Design the left side of a benchtop robot's base, 520 mm long and 102 high; 200 a year. From its outer, lower, rear corner (x inward, y forward, z up), a bridge post 23 x 95 stands on top at y 141.5. It takes four M6 screws from below at x 16, 28 and 41 either side of its middle, and two 4 mm dowels at x 7, 28.5 either side. Its cable duct opens inward, 45 wide. Three 20 mm square bars lie with their tops at z 92 and y 10, 185 and 408, with M5 threads at x 31; the outer two have 4 mm dowels at x 22, and the middle one has a 6.6 mm hole at each end for the post's foremost screw. Deck plates 10 thick begin at x 40, flush with the top. A 3 mm floor plate lies flush with the underside, screwed at x 17. Rear panel and console screw to the ends; an air valve and a drag chain sit on top. The post brings 200 N down and tips forward with 20 N·m.

Every neighbour but the end panels meets this rail along its length, so one extruded section in 6063-T6 can serve them all. A 10 mm wall stands on edge. Its top flange, 40 wide and 10 thick, reaches the decks, carries the post and lies on the bars. Near the bottom a ledge 14 x 13 sits 3 mm up, so the floor plate ends flush and its M4 threads get 13 mm of metal.

The post's screws enter from below through 6.6 mm holes in the flange. The foremost passes through the middle bar first, and so is 20 mm longer than the others. The ledge would block the driver, so it has 11 mm holes on the same lines. The tipping moment puts about 20 / 0.069 = 290 N on the rear pair of screws, which is little for M6.

A slot 12 x 45 through the flange continues the cable duct. M5 heads are countersunk flush. The outer top edge is rounded to 4 mm and the sawn ends are chamfered 0.25 where hands meet them. Two shallow flutes run along the outside and stop at the post.

The part in CadQuery (millimetres):

```python
"""Left side rail. x and z count from its outer lower edge; its rear end lies at y 16."""

import cadquery as cq

BASE_W, BASE_H, FRAME_Y0, FRAME_Y1 = 580, 102, 16, 536
DECK_T = 10
EDGE_BREAK = 0.25  # on cut edges that a hand meets
SIDE_X = BASE_W / 2
SIDE_T, SIDE_FLANGE, SIDE_R = 10, 40, 4
FLUTE_ZS, FLUTE_YS, FLUTE_W, FLUTE_DEPTH = (19, 75), ((26, 105), (210, 526)), 2.5, 1  # the side's two flutes stop at the post
LEDGE_W, LEDGE_H, FLOOR_T = 14, 13, 3
BAR_YS = (26, 201, 424)
BAR_SCREW_X = 259
BAR_DOWEL_X = 268
FLOOR_SCREW_X, FLOOR_SCREW_YS = 273, (60, 225, 370, 505)
PANEL_SCREW_X = 274
PANEL_SCREW_ZS = (10, 88)
CHEEK_SCREW_X = 284
CHEEK_SCREW_ZS = (32, 66)
POST_T = 23
POST_Y = 157.5
POST_R = 3.5
DUCT_W = 45
POST_DOWELS = 57
POST_FOOT_X, POST_FOOT_YS, POST_FOOT_DOWEL_X = 274, (-41, -28, 28, 41), 283
Y_CHAIN_SCREW_AT = 12
Y_CHAIN_AT = (255, 136)
PITCH = {3: 0.5, 4: 0.7, 5: 0.8, 6: 1, 8: 1.25}
CLEAR = {3: 3.4, 4: 4.5, 5: 5.5, 6: 6.6, 8: 9}
LEAD_IN = 0.5


def pair(spacing, middle=0):
    return middle - spacing / 2, middle + spacing / 2


CORNER_VALVE_X, CORNER_VALVE_Y, CORNER_VALVE_SCREWS = 272, 49, 20
CORNER_PORT_HOLE, COIL_LEAD_Y = 13, 100

rail = (
    cq.Workplane("XZ", origin=(0, FRAME_Y1, 0))
    .polyline([
        (0, 0), (0, BASE_H), (SIDE_FLANGE, BASE_H), (SIDE_FLANGE, BASE_H - DECK_T), (SIDE_T, BASE_H - DECK_T), (SIDE_T, FLOOR_T + LEDGE_H),
        (SIDE_T + LEDGE_W, FLOOR_T + LEDGE_H), (SIDE_T + LEDGE_W, FLOOR_T), (SIDE_T, FLOOR_T), (SIDE_T, 0),
    ])
    .close()
    .extrude(FRAME_Y1 - FRAME_Y0)
    .edges("<X and >Z").fillet(SIDE_R)
    .edges("|Z and <X").chamfer(EDGE_BREAK)  # the sawn ends, up the side and over the top
)

for start, end in FLUTE_YS:
    flutes = (
        cq.Workplane("YZ")
        .pushPoints([((start + end) / 2, z) for z in FLUTE_ZS])
        .slot2D(end - start + FLUTE_W, FLUTE_W)
        .extrude(FLUTE_DEPTH)
    )
    rail = rail.cut(flutes)

# cable way into the post
cable_way = (
    cq.Workplane(origin=((POST_T + SIDE_T + 1) / 2, POST_Y, BASE_H - DECK_T))
    .box(POST_T - SIDE_T - 1, DUCT_W, DECK_T, centered=(True, True, False))
    .edges("|Z").fillet(POST_R)
)
rail = rail.cut(cable_way)

deck = cq.Workplane("XY", origin=(0, 0, BASE_H))
ledge = cq.Workplane("XY", origin=(0, 0, FLOOR_T + LEDGE_H))
rear_end = cq.Workplane("XZ", origin=(0, FRAME_Y0, 0))
front_end = cq.Workplane("ZX", origin=(0, FRAME_Y1, 0))

# the post's screws and their driver pass here
post_screws = [(SIDE_X - POST_FOOT_X, POST_Y + y) for y in POST_FOOT_YS]
rail = rail.copyWorkplane(deck).pushPoints(post_screws).hole(CLEAR[6], DECK_T)
rail = rail.copyWorkplane(ledge).pushPoints(post_screws).hole(11, LEDGE_H)

# the holes that slip over the post's dowels
post_dowels = [(SIDE_X - POST_FOOT_DOWEL_X, y) for y in pair(POST_DOWELS, POST_Y)]
rail = rail.copyWorkplane(deck).pushPoints(post_dowels).cskHole(4.02, 4.02 + 2 * LEAD_IN, 90, 6)
rail = rail.copyWorkplane(deck).pushPoints(post_dowels).hole(3.8, 7)

rail = (
    rail.copyWorkplane(deck)
    .pushPoints([(SIDE_X - BAR_DOWEL_X, y) for y in BAR_YS[::2]])
    .hole(4.02, DECK_T)
)
rail = (
    rail.copyWorkplane(deck)
    .pushPoints([(SIDE_X - BAR_SCREW_X, y) for y in BAR_YS])
    .cskHole(CLEAR[5], 2.24 * 5, 90, DECK_T)  # ISO 10642
)

rail = (
    rail.copyWorkplane(deck)
    .pushPoints([(SIDE_X - CORNER_VALVE_X, CORNER_VALVE_Y)])
    .hole(CORNER_PORT_HOLE, DECK_T)
)
rail = (
    rail.copyWorkplane(deck)
    .pushPoints([(SIDE_X - CORNER_VALVE_X, COIL_LEAD_Y)])
    .hole(5.5, DECK_T)
)
m3_taps = [(SIDE_X - CORNER_VALVE_X, y) for y in pair(CORNER_VALVE_SCREWS, CORNER_VALVE_Y)]
m3_taps.append((SIDE_X - Y_CHAIN_AT[0], Y_CHAIN_AT[1] - Y_CHAIN_SCREW_AT))
rail = rail.copyWorkplane(deck).pushPoints(m3_taps).hole(3, DECK_T)

rail = (
    rail.copyWorkplane(ledge)
    .pushPoints([(SIDE_X - FLOOR_SCREW_X, y) for y in FLOOR_SCREW_YS])
    .hole(4, LEDGE_H)
)

# blind M4 threads in the ends, each with its deeper core hole
panel_screws = [(SIDE_X - PANEL_SCREW_X, PANEL_SCREW_ZS[0])]
rail = rail.copyWorkplane(rear_end).pushPoints(panel_screws).hole(4, 8)
rail = rail.copyWorkplane(rear_end).pushPoints(panel_screws).hole(4 - PITCH[4], 8 + 3 * PITCH[4])

cheek_screws = [(z, SIDE_X - CHEEK_SCREW_X) for z in CHEEK_SCREW_ZS]
rail = rail.copyWorkplane(front_end).pushPoints(cheek_screws).hole(4, 9)
rail = rail.copyWorkplane(front_end).pushPoints(cheek_screws).hole(4 - PITCH[4], 9 + 3 * PITCH[4])

result = rail
```
